We need the disc that joins a robot joint's gear to its housing and carries the front motor bearing. Heights run from the gear ring's face towards the motor.

- Gear ring: 84.99 mm outside. Sixteen M4 on a 77 mm circle, first at 0°, go through it into threads that start 10 mm behind the face.
- Housing: 100 mm bore down to a seat at 10 mm, then a 66 mm bore that is true to the rear bearing. Eight M4 on a 92 mm circle, first at 22.5°, pull it on. One 3 mm dowel on that circle at 90°.
- Bearing 25 × 37 × 7 from 7 to 14 mm; shaft seal 25 × 32 × 4 on the gear side.
- Motor winding from 14.5 mm, 45 mm bore.
- A 3 mm hexagon key must pass at 270°, 51 mm from the axis.

The joint peaks at 150 N m, in twist and in tilt. Grease on one side, motor on the other. 900 a year.

Everything here is about one axis, so I turn the part from 6061 and drill it afterwards. A skirt 2 mm deep, bored to 85 mm, centres on the gear ring. On the other face a spigot of 65.98 enters the 66 mm bore with 0.02 play, which keeps front and rear bearing in line.

The body is 10 mm thick. The sixteen gear screws are sunk 4.5 mm, so their heads stay below the housing's seat and still bear on 5.5 mm of metal. The eight housing screws find 12 mm of M4 thread, since the skirt lies under them. At 150 N m of twist each carries 150 / (8 × 0.046) = 408 N by friction, and tilt adds 4 × 150 / (8 × 0.092) = 815 N of pull at most, both within an M4's clamp.

A 42 mm collar carries the bearing seat up to 14 mm and ends 0.5 mm short of the winding. A 2.5 mm ledge parts bearing and seal. The rim has a 7 mm notch at 270° for the key.

CAD program (OpenSCAD, mm):

```openscad
// Large front shield. The gear ring's face is at z = 42, and z rises towards the motor.

$fn = 96;
eps = 0.01;

CLEAR = 4.5;        // M4
COUNTERBORE = 7.5;  // M4
LEAD_IN = 0.4;      // chamfer on spigots, bores and seats
BEARING_FIT = 0.01;
LOCATION = 0.02;
SHIELD_SPIGOT = 2;
DOWEL = 3;
DOWEL_SUNK = 4.5;

length = 140;

// output plate and SHG-25 gear unit
screw = 4;
out_circle = 102;
access_angle = 270;
spline_d = 85;
spline_z = [32, 42];
spline_circle = 77;
spline_count = 16;

// motor, its shields and its shaft
shield_d = 100;
seat_z = [52, 84];
stator_d = 69;
tie_circle = 92;
tie_count = 8;
bearing = [25, 37, 7];
bearing_ring = 28.8;
bearing_z = 49;
seal = [32, 4];

dowel_angle = 90;
ACCESS_NOTCH = 7;

face = spline_z[1];
back = seat_z[0];
thick = back - face;


function polar(radius, angle, z = 0) = [radius * cos(angle), radius * sin(angle), z];

function flat(p) = [p[0] / 2, p[1]];

function towards(a, b, distance) = a + (b - a) / norm(b - a) * distance;

// (radius, z) along a turned profile of (diameter, z) or (diameter, z, chamfer).
function corners(profile) = let (n = len(profile)) [
    for (k = [0 : n - 1])
        let (p = profile[k], at = flat(p))
        each len(p) > 2
            ? [for (q = [profile[(k + n - 1) % n], profile[(k + 1) % n]]) towards(at, flat(q), p[2])]
            : [at]
];

// Places its children on a bolt circle.
module circle_of(d, count, z, start) {
    for (k = [0 : count - 1])
        translate(polar(d / 2, start + 360 / count * k, z))
            children();
}

// A hole that goes down from z = 0.
module drill(d, depth, through = false) {
    below = depth + (through ? eps : 0);
    translate([0, 0, -below])
        cylinder(d = d, h = below + eps);
}

module clearance(depth, sunk) {
    drill(CLEAR, depth, through = true);
    drill(COUNTERBORE, sunk);
}

module access_notch() {
    translate(polar(out_circle / 2, access_angle))
        cylinder(d = ACCESS_NOTCH, h = length);
}

// It centres on the circular spline and in the housing's waist, which is bored
// with the rear shield's seat; it holds lip seal and front bearing.
module front_shield_profile() {
    top = bearing_z + bearing[2];
    gap = bearing_ring + 1.6;
    rim = shield_d - 0.3;
    pilot = stator_d - 3 - LOCATION;

    polygon(corners([
        [seal[0], face, LEAD_IN],
        [spline_d, face],
        [spline_d, face - 2, LEAD_IN],
        [rim, face - 2, LEAD_IN],
        [rim, back, 0.6],
        [pilot, back],
        [pilot, back + SHIELD_SPIGOT, 0.3],
        [bearing[1] + 5, back + SHIELD_SPIGOT],
        [bearing[1] + 5, top, 0.3],
        [bearing[1] - BEARING_FIT, top, LEAD_IN],
        [bearing[1] - BEARING_FIT, bearing_z],
        [gap, bearing_z],
        [gap, face + seal[1] + 0.5],
        [seal[0], face + seal[1] + 0.5]
    ]));
}

module front_shield_holes() {
    // spline screws
    circle_of(spline_circle, spline_count, back, 0)
        clearance(thick, screw + 0.5);

    // tie screws, straddling the x axis
    circle_of(tie_circle, tie_count, back, 180 / tie_count)
        drill(screw, thick + 2, through = true);

    // tie dowel
    translate(polar(tie_circle / 2, dowel_angle, back))
        drill(DOWEL - 0.02, DOWEL_SUNK);
}

difference() {
    rotate_extrude($fn = 360)
        front_shield_profile();
    access_notch();
    front_shield_holes();
}
```
